In each of 50 microrobots a year, a thin sheet with four vibrating beams is held under a circuit deck, and one of these parts is glued on each face of the sheet to clamp it and keep the beams free. From the robot's middle, with x ahead and y to the left, two legs and a feeler leave the clamp at x 0.87 mm, the legs' outer edges at y ±1.6 mm, and a rear leg leaves at x −1.2 mm on the centre line; each swings 2° either way, and the deck above reaches to x 1.6 mm. Conductive adhesive, cured at 60 °C, joins sheet and deck at x 0.55 mm, y 0.25, −0.25, −0.75 and −1.25 mm, at (0, 0) and at (−0.85, −0.15); two pins of the assembly nest, for holes of 0.3 mm, stand at (0, ±1.2), and a capacitor's flap below needs backing over x ±0.725 mm, as does its tongue, behind that at y −0.7 to 1.8 mm, as far as the sheet's clamped part reaches.

Thickness is the real choice here. The feeler runs 0.73 mm under the deck, and at 2° it rises by 0.73 × tan 2° = 0.026 mm. Film of 0.05 mm leaves about as much again. PET comes that thin, insulates and bears 60 °C, and a laser cuts a hundred a year without a tool.

The front and rear edges lie exactly at the beams' roots, because they set where each beam starts to bend. The part is 3.2 mm wide over the capacitor's flap. Behind that, only the strip from y −0.7 to 1.6 mm runs on to the rear root.

Each contact gets a well of 0.3 mm for its adhesive. In the front row, 0.5 mm apart, that leaves webs of 0.2 mm between neighbours, and the rear well keeps 0.2 mm from the clamping edge. The pin holes have the same size. Both faces of the sheet take the same part, so the lower one has wells that it doesn't use.

The part in build123d (millimetres):

```python
"""Spacer."""

from build123d import *

LEG_W = 0.4
PIN_HOLES = [(0, -1.2), (0, 1.2)]  # the nest's two pins line up copper, sheet and spacers; as wide as the wells
SPACER_T, WELL_D = 0.05, 0.3  # a spacer on each face of the base, and its wells for the contacts
LEG_Y = 1.4
BASE_W = 2 * LEG_Y + LEG_W
FRONT_ROOT = 0.87
REAR_ROOT = -1.2
FRONT_CONTACT, CONTACT_PITCH = (0.55, 0.25), 0.5  # the first of a row behind the front roots; the spacer's webs keep their silver apart
FRONT_ROW = ("left drive", "needle drive", "needle sense", "right drive")
STACK_CONTACTS = {**{net: (FRONT_CONTACT[0], FRONT_CONTACT[1] - k * CONTACT_PITCH) for k, net in enumerate(FRONT_ROW)},
                  "rear drive": (-0.85, -0.15), "ground": (0, 0)}
TONGUE_Y = -0.7
STORE = (3.2, 1.45, 0.95, 0.45, 0.2)  # EIA 3216-10; its place takes the largest, 3.4 x 1.8 x 1.0


def base_sketch():
    # It backs the capacitors' flap and its tongue
    with BuildSketch() as sketch:
        with Locations((FRONT_ROOT, BASE_W / 2)):
            Rectangle(FRONT_ROOT + STORE[1] / 2, BASE_W, align=Align.MAX)
            Rectangle(FRONT_ROOT - REAR_ROOT, BASE_W / 2 - TONGUE_Y, align=Align.MAX)
        with Locations(*PIN_HOLES):
            Circle(WELL_D / 2, mode=Mode.SUBTRACT)
    return sketch.sketch


# Glued over its whole face; its edges clamp the beams' roots, and its thickness is their room to swing
with BuildPart() as spacer:
    with BuildSketch():
        add(base_sketch())
        with Locations(*STACK_CONTACTS.values()):
            Circle(WELL_D / 2, mode=Mode.SUBTRACT)
    extrude(amount=SPACER_T)

result = spacer.part
```
